- Joins an axle tube to the side of a drive gearbox.
- Datum: the axle's centre, at the gearbox face.
- Tube: 55 mm outside, its end level with that face. A spigot on the gearbox centres the tube.
- Gearbox: a flat pad 104 mm across, with four M8 threads, 15 mm deep, on an 80 mm circle at 45° to the vertical.
- The screws are M8 × 20 with 13 mm heads, driven by a straight key from along the tube.
- Load: half of the axle's 280 N m peak torque, as twist between tube and gearbox. The wheel's weight is mostly taken by supports further out.
- The face must end up square to the tube.
- Mud and water. Needed: 60 a year.

Twist is what this joint must hold: 140 N m on a 40 mm radius is 3.5 kN, or 875 N for each of four screws. An M8 clamped to 15 kN holds 2.2 kN by friction at 0.15, so the screws are not loaded in shear.

The flange is a plain disc, 100 mm across and 8 mm thick, which stays inside the gearbox pad. An M8 × 20 screw then has 12 mm in the aluminium thread, one and a half diameters. The bore is 55.3 mm, so the tube slides in for welding. Between the tube and the screw heads 6 mm remains, enough for a fillet weld.

S235 welds well and is strong enough. The disc is laser cut from plate thicker than 8 mm, because welding pulls it out of true. Once it is on the tube it is faced square to the axis, down to its final thickness. The screw holes are 9 mm and leave the centring to the spigot.

The model, in CadQuery:

```python
"""Tube flange."""

import math
import cadquery as cq

CLEAR = {3: 3.4, 4: 4.5, 5: 5.5, 6: 6.6, 8: 9, 10: 11, 12: 13.5, 16: 17.5}
CUT_PLAY = 0.3  # of a laser-cut hole round a shaft
TUBE_D = 55
FLANGE_D, FLANGE_T, FLANGE_PCD = 100, 8, 80


def ring(pcd, count, start=0):
    return [(pcd / 2 * math.cos(a := math.radians(start + 360 * k / count)), pcd / 2 * math.sin(a)) for k in range(count)]


FLANGE_HOLES = ring(FLANGE_PCD, 4, 45)

result = (
    cq.Workplane("XY")
    .circle(FLANGE_D / 2)
    .circle((TUBE_D + CUT_PLAY) / 2)
    .pushPoints(FLANGE_HOLES)
    .circle(CLEAR[8] / 2)
    .extrude(FLANGE_T)
)
```
